The end of a piston rod must push and pull a tool plate, yet float at least 0.5 mm sideways. This nut sits on the rod and is trapped in a cup on the plate.

- Rod: M10 x 1.25, locked from behind by a thin nut whose face lies 7 mm behind the cup's rim.
- Cup: 24 mm bore. Measured inward from its rim, an acetal washer lies at 5 to 6 mm and another at 9 to 10 mm; both have 17 mm bores. The nut transmits force through these two. The one nearer the rim can move 0.2 mm toward it.
- A circlip near the rim has lugs that reach in to 8.1 mm from the axis.
- A spanner of 13 mm, 6 mm thick, must hold the nut while it is locked.
- Force: 804 N, with knocks of 3 kN both ways.

The space between the washers is 3 mm, so the nut has a collar 3 mm thick, and the washer's 0.2 mm of play leaves it free to slide. At 22 mm across it has 1 mm of room all round in the cup, and it bears on about 133 mm² of each washer. A 3 kN knock is then 23 MPa, which acetal takes.

The neck is 15 mm. The circlip's lugs are the nearest obstacle, at 8.1 mm from the axis, so the free float is 8.1 - 7.5 = 0.6 mm. The collar's root shears at 3,000 / (π x 15 x 3) = 21 MPa.

The nut is 16 mm long, from the front washer to the lock nut, which gives about one and a half diameters of thread on the rod. Two flats 13 mm apart cover the 7 mm that stand out of the cup, so the spanner fits between cup and lock nut. It is turned from free-cutting steel bar, milled for the flats and zinc plated.

CAD program (CadQuery, mm):

```python
"""Coupling nut, drawn along y. y = 0 is its end at the lock nut, 7 mm behind the cup's rim; y runs into the cup."""

import cadquery as cq

EDGE, FINE_EDGE = 0.5, 0.3  # lead-ins, and chamfers on thin walls
ROD_THREAD = (10, 1.25)
FLOAT_COLLAR, FLOAT_NECK, FLOAT_L, FLOAT_FLATS = (22, 3), 15, 16, (13, 7)  # the flats take a DIN 3110 spanner, 6 thick


def step(d, start, end, lead=0.0, trail=0.0):
    """Points (radius, y) of one turned diameter, chamfered at its start and its end."""
    way = 1 if end > start else -1
    first = [(d / 2 - lead, start), (d / 2, start + way * abs(lead))] if lead else [(d / 2, start)]
    last = [(d / 2, end - way * abs(trail)), (d / 2 - trail, end)] if trail else [(d / 2, end)]
    return first + last


neck = FLOAT_L - FLOAT_COLLAR[1]
profile = [
    *step(FLOAT_NECK, 0, neck, EDGE),
    *step(FLOAT_COLLAR[0], neck, FLOAT_L, FINE_EDGE, FINE_EDGE),
    *step(ROD_THREAD[0], FLOAT_L, 0, -EDGE, -EDGE),
]
nut = cq.Workplane("XY").polyline(profile).close().revolve(360, (0, 0, 0), (0, 1, 0))

across, length = FLOAT_FLATS
flats = (
    cq.Workplane("XY")
    .pushPoints([(-across, length / 2), (across, length / 2)])
    .box(across, length, across * 2)
)

result = nut.cut(flats)
```
